The pinion takes a small gearmotor's torque to the wheel that rolls a pipe robot's arm. Distances run forward from the gearmotor's flange.

- Motor shaft: 4 mm, with a flat 1.5 mm from its centre, ending at 7.8 mm. It shouldn't carry tooth force.
- Motor pilot: 9.98 mm across, from the flange to 1.5 mm.
- O-ring 6 x 2.4: between 1.5 and 6 mm.
- Rear bush: 6.01 mm bore, from 6 to 12 mm.
- Wheel: 37 teeth, module 0.6, 20 degrees, shift -0.4, from 12.5 to 20.5 mm; its axis is 14.7 mm away.
- Front bush: 3.02 mm bore, from 22 to 26 mm.

The ratio should be close to 3:1. The pinion goes in from the motor's side, through a 10 mm bore, before the rear bush.

Torque is 1.8 N m at about 25 rpm, both ways. The gears run in air at up to 6 bar, which mustn't reach the motor. 120 a year.

With module 0.6 and a centre distance of 14.7 mm, twelve teeth fit the wheel and give 3.08:1. Twelve would be undercut, so they get a shift of +0.4, which matches the wheel's -0.4. The tip is then 8.9 mm, and passes the 10 mm bore.

Tooth force is 1.8 / 0.0036 = 500 N. Over 8 mm of width that makes 500 / (8 × 0.6) × 2.5 = about 260 MPa at the root. I choose 16MnCr5, turned, hobbed and case-hardened, with both journals ground afterwards.

A 5.98 mm journal behind the teeth and a 2.98 mm nose in front run in the bushes, so the motor's shaft only turns the pinion. The flatted bore has 0.06 mm of play, which lets the pinion find its own line.

That bore is blind. Together with the O-ring on the rear journal, it closes the way for air into the motor. A small recess at its floor takes the broach's chips, but holds only 14 mm³. From a 3 mm hole the broach would cut 32 mm³, so a 2 mm end mill opens the bore first and leaves 0.05 mm on its walls, about 4 mm³. The teeth are chamfered at the front, where they meet the wheel during assembly.

The model, in CadQuery:

```python
"""Roll pinion. It floats on the motor's flat. An O-ring on its journal keeps the gears' air out of the gearmotor. z = 0 is the rear of the teeth, 12.5 mm forward of the gearmotor's flange."""

from math import acos, cos, degrees, radians, sin, tan
import cadquery as cq


def polar(r, angle):
    return r * cos(radians(angle)), r * sin(radians(angle))


AT_GEARMOTOR = 378.5
AT_WHEEL = 391
GEAR_MODULE = 0.6
PINION_TEETH = 12
GEAR_SHIFT = 0.4
BACKLASH = 0.04
GEAR_W = 8
TOOTH_LEAD = 0.5
MOTOR_SHAFT_D = 4
MOTOR_FLAT = 1.5
MOTOR_PILOT = 1.5
MOTOR_SHAFT_L = 7.8
PINION_JOURNAL, PINION_NOSE, PINION_TAIL, PINION_END, PINION_PLAY = 5.98, 2.98, AT_GEARMOTOR + MOTOR_PILOT + 0.2 - AT_WHEEL, 13.2, 0.06
PINION_FLOOR = AT_GEARMOTOR + MOTOR_SHAFT_L + 0.3 - AT_WHEEL             # the bore is blind, so that no air passes through it
PINION_CHIP_ROOM = 2 * MOTOR_FLAT, 2


def gear_outline(teeth, shift):
    """Involute teeth of 20 degrees, one of them on +x."""
    pitch, pressure = GEAR_MODULE * teeth / 2, radians(20)
    base, tip, root = pitch * cos(pressure), pitch + GEAR_MODULE * (1 + shift), pitch - GEAR_MODULE * (1.25 - shift)
    thick = GEAR_MODULE * (radians(90) + 2 * shift * tan(pressure)) - BACKLASH

    def half(r):
        a = acos(min(base / r, 1))
        return degrees(thick / 2 / pitch + tan(pressure) - pressure - tan(a) + a)

    low = max(base, root)
    radii = [low + (tip - low) * f for f in (0, 0.2, 0.55, 1)]
    outline = cq.Workplane("XY").moveTo(*polar(root, -half(low)))
    for k in range(teeth):
        turn = 360 * k / teeth
        if root < low:
            outline = outline.lineTo(*polar(low, turn - half(low)))
        outline = (
            outline
            .spline([polar(r, turn - half(r)) for r in radii[1:]], includeCurrent=True)
            .threePointArc(polar(tip, turn), polar(tip, turn + half(tip)))
            .spline([polar(r, turn + half(r)) for r in radii[-2::-1]], includeCurrent=True)
        )
        if root < low:
            outline = outline.lineTo(*polar(root, turn + half(low)))
        outline = outline.threePointArc(polar(root, turn + 180 / teeth), polar(root, turn + 360 / teeth - half(low)))
    return outline.close()


def gear_tip(teeth, shift):
    return GEAR_MODULE * (teeth + 2 + 2 * shift)


PINION_TIP = gear_tip(PINION_TEETH, GEAR_SHIFT)

blank = (
    cq.Workplane("XZ")
    .polyline([
        (0, PINION_TAIL),
        (PINION_JOURNAL / 2 - 0.3, PINION_TAIL),
        (PINION_JOURNAL / 2, PINION_TAIL + 0.3),
        (PINION_JOURNAL / 2, 0),
        (PINION_TIP / 2, 0),
        (PINION_TIP / 2, GEAR_W - TOOTH_LEAD),
        (PINION_TIP / 2 - TOOTH_LEAD, GEAR_W),
        (5.5 / 2, GEAR_W),
        (PINION_NOSE / 2, GEAR_W + 1.2),
        (PINION_NOSE / 2, PINION_END - 0.3),
        (PINION_NOSE / 2 - 0.3, PINION_END),
        (0, PINION_END),
    ])
    .close()
    .revolve(360, (0, 0), (0, 1))
)

gaps = (
    cq.Workplane("XY")
    .circle(PINION_TIP / 2 + 1)
    .extrude(GEAR_W)
    .cut(gear_outline(PINION_TEETH, GEAR_SHIFT).extrude(GEAR_W))
)

motor_flat = (
    cq.Workplane("XY", origin=(MOTOR_FLAT + PINION_PLAY / 2 + 1, 0, PINION_TAIL))
    .rect(2, MOTOR_SHAFT_D)
    .extrude(PINION_FLOOR - PINION_TAIL)
)
motor_bore = (
    cq.Workplane("XY", origin=(0, 0, PINION_TAIL))
    .circle((MOTOR_SHAFT_D + PINION_PLAY) / 2)
    .extrude(PINION_FLOOR - PINION_TAIL)
    .cut(motor_flat)
)

chip_d, chip_depth = PINION_CHIP_ROOM
chip_room = cq.Workplane("XY", origin=(0, 0, PINION_FLOOR)).circle(chip_d / 2).extrude(chip_depth)

result = blank.cut(gaps).cut(motor_bore).cut(chip_room)
```
